- A robot's slide guides an upright arm that moves 700 mm. This part holds, on the slide, what drives and stops that arm.
- Datum: the arm's axis. u points away from the slide, v sideways.
- Arm: 56 mm along u, 30 mm along v. Slide face at u = -56, from v = -18 to 67; guide blocks on it reach v = 17.
- Upright axes to hold (u, v):
  - lift cylinder (0, 50), M22 × 1.5 nose 20 mm long, shoulder on top, nut below
  - lower stop's absorber (49, 0), M20 × 1.5
  - upper stop's absorber (-36, 43), M14 × 1.5
  - switch (50, 37), M12 × 1
- A sheet cover bears at v = 67 and u = 64, with M4 screws at u = -20 and v = 22.
- Worst loads: 300 N down at the lower stop, 430 N up at the upper. 300 a year.

All four units stand upright round the arm, so one horizontal plate with four through threads can hold them. It starts at v = 19, clear of the guide blocks, and a finger reaches round the arm to the lower absorber, with 5 mm to spare. Its outer edges carry the cover and its two M4 threads.

The plate is 16 mm thick, since more would leave too little of the cylinder's 20 mm nose for the nut.

The lower stop's 300 N acts 105 mm from the slide: 32 N m. Screws in the plate's edge alone would hold that over 8 mm, at 2 kN each. So a flange hangs 22 mm below the plate and takes a second row of M6. The upper two then see about 0.5 kN each.

Beside the M14 thread, where the plate is weakest, bending reaches about 18 MPa. Milled 6061-T6 carries that easily.

The model, in build123d:

```python
"""Lift yoke. Holds the lift cylinder, both absorbers and the arm-up switch. Origin on the arm's axis."""

from build123d import *

X, Y, Z = Vector(1, 0, 0), Vector(0, 1, 0), Vector(0, 0, 1)
PITCH = {3: 0.5, 4: 0.7, 5: 0.8, 6: 1, 8: 1.25, 10: 1.5, 12: 1, 14: 1.5, 20: 1.5, 22: 1.5, 32: 1.5}
GUIDE = {20: dict(width=20, high=17.5, waist=14.6, hole=6, head=9.5, sink=8.5, top=30, gap=4.6, block=(77.5, 44), steel=50.5, holes=(36, 32), thread=5, deep=6),
         15: dict(width=15, high=15, waist=11, hole=4.5, head=7.5, sink=5.3, top=28, gap=4.3, block=(61.4, 34), steel=39.4, holes=(26, 26), thread=4, deep=5)}
SLIDE_V = (-18, 67)
ARM = (56, 30)
SLIDE_U = -ARM[0] / 2 - GUIDE[15]["top"]  # the slide plate's front face
YOKE_T = 16
YOKE_U = 64
YOKE_V = 19
YOKE_FINGER = (33, -15)
YOKE_FLANGE, YOKE_BOLT_V, YOKE_BOLT_DROP = (11, 22), (28, 58), 23  # the flange hangs under the yoke's root
LIFT_V, DOWN_ABSORBER_U, UP_ABSORBER_AT, UP_SENSOR_AT = 50, 49, (-36, 43), (50, 37)
COVER_SCREW_U = -20
COVER_SCREW_V = 22


def span(size, middle=0):
    return middle - size / 2, middle + size / 2


def at(point, way=Z, x=None):
    """A place at point whose z axis is way."""
    return Location(Plane(origin=Vector(point), z_dir=way, x_dir=x or (Y if abs(way.X) > 0.5 else X)))


def block(x, y, z, mode=Mode.ADD):
    with Locations((min(x), min(y), min(z))):
        Box(abs(x[1] - x[0]), abs(y[1] - y[0]), abs(z[1] - z[0]), align=Align.MIN, mode=mode)


def boss(points, way, d, length, mode=Mode.ADD):
    with Locations(*[at(p, way) for p in points]):
        Cylinder(d / 2, length, align=(Align.CENTER, Align.CENTER, Align.MIN), mode=mode)


def drill(points, way, d, depth):
    boss(points, way, d, depth, Mode.SUBTRACT)


def tap(points, way, size, depth):
    """Blind threads; the core hole runs three pitches deeper."""
    drill(points, way, size, depth)
    drill(points, way, round(size - PITCH[size], 1), depth + 3 * PITCH[size])


def outline(*corners):
    """A polygon; a third number rounds that corner."""
    points = [c[:2] for c in corners]
    clockwise = sum(a[0] * b[1] - a[1] * b[0] for a, b in zip(points, points[1:] + points[:1])) < 0
    with BuildSketch() as shape:
        Polygon(*(points[::-1] if clockwise else points), align=None)
        for x, y, radius in [c for c in corners if len(c) > 2]:
            fillet(shape.vertices().sort_by_distance((x, y, 0))[0], radius)
    return shape.sketch


def prism(sketch, axis, between, mode=Mode.ADD):
    """Extrudes a sketch of (y, z) along X, of (x, z) along Y, or of (x, y) along Z."""
    low, high = sorted(between)
    plane = Plane.YZ.offset(low) if axis is X else Plane.XZ.offset(-low) if axis is Y else Plane.XY.offset(low)
    extrude(plane * sketch, amount=high - low, dir=axis, mode=mode)


YOKE_THREADS = (((0, LIFT_V), 22), ((DOWN_ABSORBER_U, 0), 20), (UP_ABSORBER_AT, 14), (UP_SENSOR_AT, 12))

far, (finger_u, finger_v) = SLIDE_V[1], YOKE_FINGER
with BuildPart() as yoke:
    prism(outline((SLIDE_U, YOKE_V), (finger_u, YOKE_V, 6.5), (finger_u, finger_v, 4), (YOKE_U, finger_v, 4), (YOKE_U, far, 4), (SLIDE_U, far)), Z, span(YOKE_T))
    block((SLIDE_U, SLIDE_U + YOKE_FLANGE[0]), (YOKE_V, far), (-YOKE_T / 2 - YOKE_FLANGE[1], 0))
    drill([(SLIDE_U, v, -YOKE_BOLT_DROP) for v in YOKE_BOLT_V], X, 6, YOKE_FLANGE[0])
    for (u, v), size in YOKE_THREADS:
        drill([(u, v, -YOKE_T / 2)], Z, size, YOKE_T)
    tap([(SLIDE_U, v) for v in YOKE_BOLT_V], X, 6, 16)
    tap([(COVER_SCREW_U, far)], -Y, 4, 8)
    tap([(YOKE_U, COVER_SCREW_V)], -X, 4, 8)

result = yoke.part
```
